- Passes a gearmotor's torque to a propeller shaft or a lead screw in an underwater vehicle; the same part serves both.
- Datum: the gearmotor's front face.
- Motor shaft: 6 mm with a flat, standing out 10 mm.
- Driven shaft: 8 mm for a propeller, 6 mm at the lead screw's end, with a flat tang 3.95 mm thick and 6.5 long, whose tip lies 11.5 mm from the datum.
- Both turn inside a 14 mm hole.
- Torque: up to 0.74 N·m, in both directions.
- The driven shaft is fitted blind from the far side, and its own bearings take all thrust.
- Dry; 200 a year.

The two shafts meet where no tool can reach, so the joint has to plug together. One end clamps to the motor; the other is an open slot that the tang slides into. The slot also leaves the driven shaft free lengthwise, so no thrust reaches the gearbox.

It is turned from 316 bar, 12 mm across to clear the 14 mm hole, and 16 long. A 6 mm bore, 9.3 deep, takes the motor's shaft, and an M3 set screw bears on its flat.

The slot is 4 mm wide and 6 deep, with 4 mm of metal on each side. The tang engages over 5.5 mm. On the 6 mm shaft its flats are 4.5 mm wide. At 0.74 N·m each half presses with about 740 / 3 = 250 N, a mean of 20 MPa. The 0.05 mm of play lets the parts slip together and take a slight misalignment.

The model, in CadQuery:

```python
"""Coupling. Its origin is the centre of the motor's end, 1 mm in front of the gearmotor's face; z points to the driven shaft."""

import cadquery as cq

EDGE = 0.5
TANG = 4
COUPLING_D = 12
COUPLING = 16
COUPLING_SLOT = 6

coupling = (
    cq.Workplane("XY")
    .circle(COUPLING_D / 2)
    .extrude(COUPLING)
    .faces(">Z")
    .edges()
    .chamfer(EDGE)
    .faces("<Z")
    .workplane(origin=(0, 0, 0))
    .cboreHole(3, 6, 9.3)
)
slot = (
    cq.Workplane("XY", origin=(0, 0, COUPLING))
    .rect(2 * COUPLING_D, TANG)
    .extrude(-COUPLING_SLOT)
)
screw = cq.Workplane("YZ", origin=(0, 0, 5)).circle(3 / 2).extrude(COUPLING_D)  # M3
coupling = coupling.cut(slot).cut(screw)

result = coupling
```
